Each flank of an indoor pallet carrier needs a removable closure over its side wall, which has hand openings of up to 165 × 70, one of them for a brake lever, and the hole of the wheel's pivot pin. With y from the drive axle and z from the ground, the wall has M5 threads at y = ±120 and ±360, z = 68 and 150; a rubber edge ends below at z = 58, the deck starts above at z = 167, the corner skins begin at y = ±381 and stand 2 proud of the wall, and the 20 mm pin at y = -180, z = 136 ends 0.2 inside the wall's face and must not creep out. Passing trolleys may brush against it, and 600 are needed a year.

A flat sheet does everything asked here, so there is no bend. It is 2 mm DC01, which brings it flush with the corner skins and stands up to knocks better than a thin plastic cover. Laser cutting needs no tool, and powder coating protects it.

The panel is 760 long and 107.5 high. It leaves 1 mm to the corner skins and the rubber edge, and 0.5 under the deck. It runs unbroken over the pivot pin's hole, so the pin can move only 0.2 before it meets the sheet.

The eight holes are 6.6 for M5 screws. That gives 0.8 of play each way, enough to even out the seams on a welded frame. The outline and holes are symmetrical, so one panel fits either flank.

CAD program (build123d, mm):

```python
"""Side panel."""

from build123d import *

DECK_Z = 170
COVER_T = 3
SKIN_T = 2
PANEL_Y, PANEL_Z = 380, 59
FRAME_Z = DECK_Z - COVER_T
PANEL_SCREWS = [(y, z) for y in (-360, -120, 120, 360) for z in (68, 150)]
CLEAR = {3: 3.4, 4: 4.5, 5: 5.5, 6: 6.6, 8: 9}


def area(a0, a1, b0, b1, r=0, mode=Mode.ADD):
    """A rectangle of the open sketch, from edge to edge."""
    with Locations(((a0 + a1) / 2, (b0 + b1) / 2)):
        if r:
            RectangleRounded(abs(a1 - a0), abs(b1 - b0), r, mode=mode)
        else:
            Rectangle(abs(a1 - a0), abs(b1 - b0), mode=mode)


def holes(points, d):
    with Locations(*points):
        Circle(d / 2, mode=Mode.SUBTRACT)


with BuildPart() as p:
    with BuildSketch(Plane.YZ):
        area(-PANEL_Y, PANEL_Y, PANEL_Z, FRAME_Z - 0.5, 2)
        holes(PANEL_SCREWS, CLEAR[6])
    extrude(amount=SKIN_T / 2, both=True)

result = p.part
```
